We need the main chamber wall of a hand-operated vacuum valve, 1,500 a year. Take its lower end as datum. There it is welded to a 304 seat ring whose rim is 54 mm outside; the rim's bore will follow yours. The upper end enters a flange socket 54.25 mm across, whose floor is 60.3 mm above the datum.

A side port collar joins the wall with its axis 23 mm up. Its foot is a 40.5 mm cylinder. Inside, a 47.5 mm poppet travels up and down and can swing 0.5 mm sideways; it must never touch.

The chamber sees 1e-10 mbar inside and air outside, and is baked at 150 °C. Closing the valve pulls the wall with 700 N along its axis.

The wall has to be weldable, clean in vacuum and clear of the poppet. I use 304 tube, faced to 60.3 mm on the lathe, with the side hole milled afterwards.

The outside is 54 mm, which slips into the flange socket with 0.25 mm to spare. A 1.6 mm wall leaves a 50.8 mm bore, so the poppet has 1.65 mm on each side against a swing of 0.5.

Strength doesn't set the wall. Beside the port hole about 190 mm² of metal remains, and 700 N gives under 4 MPa on average there. The thickness serves the butt welds.

The hole is 40.6 mm across, 0.1 more than the collar's foot, so the collar locates itself and the gap is small enough to weld without filler. Its centre is 23 mm up, which leaves 2.7 mm of plain tube below it for the seat weld.

CAD program (FreeCAD, mm):

```python
"""Shell."""

import FreeCAD as App
import Part
from FreeCAD import Vector

PORT = 62.5  # crossing of the axes to each mating face
WALL = 1.6
SLIP = 0.1
SHELL_D = 54
SHELL_BORE = SHELL_D - 2 * WALL
COLLAR_FOOT_D = 40.5  # a collar pulled from the tube needs a collapsing mandrel: it is die-formed apart and welded in
SHELL_HOLE_D = COLLAR_FOOT_D + SLIP
CONE_Z = 31.5
SEAT_H = 8
SHELL_Z = CONE_Z + SEAT_H
BONNET_D = 82.55
FLANGE_Z = 95.8
FLANGE_SOCKET = 4
SHELL_H, COLLAR_Z = FLANGE_Z + FLANGE_SOCKET - SHELL_Z, PORT - SHELL_Z


def sleeve(bore, d, z0, z1):
    base = Vector(0, 0, z0)
    outside = Part.makeCylinder(d / 2, z1 - z0, base)
    return outside.cut(Part.makeCylinder(bore / 2, z1 - z0, base))


def side_hole(d, z, start=0):
    """A round along +X at height z, from start out through the piece."""
    return Part.makeCylinder(d / 2, BONNET_D, Vector(start, 0, z), Vector(1, 0, 0))


shell = sleeve(SHELL_BORE, SHELL_D, 0, SHELL_H)
shell = shell.cut(side_hole(SHELL_HOLE_D, COLLAR_Z))

result = shell
Part.show(result)
```
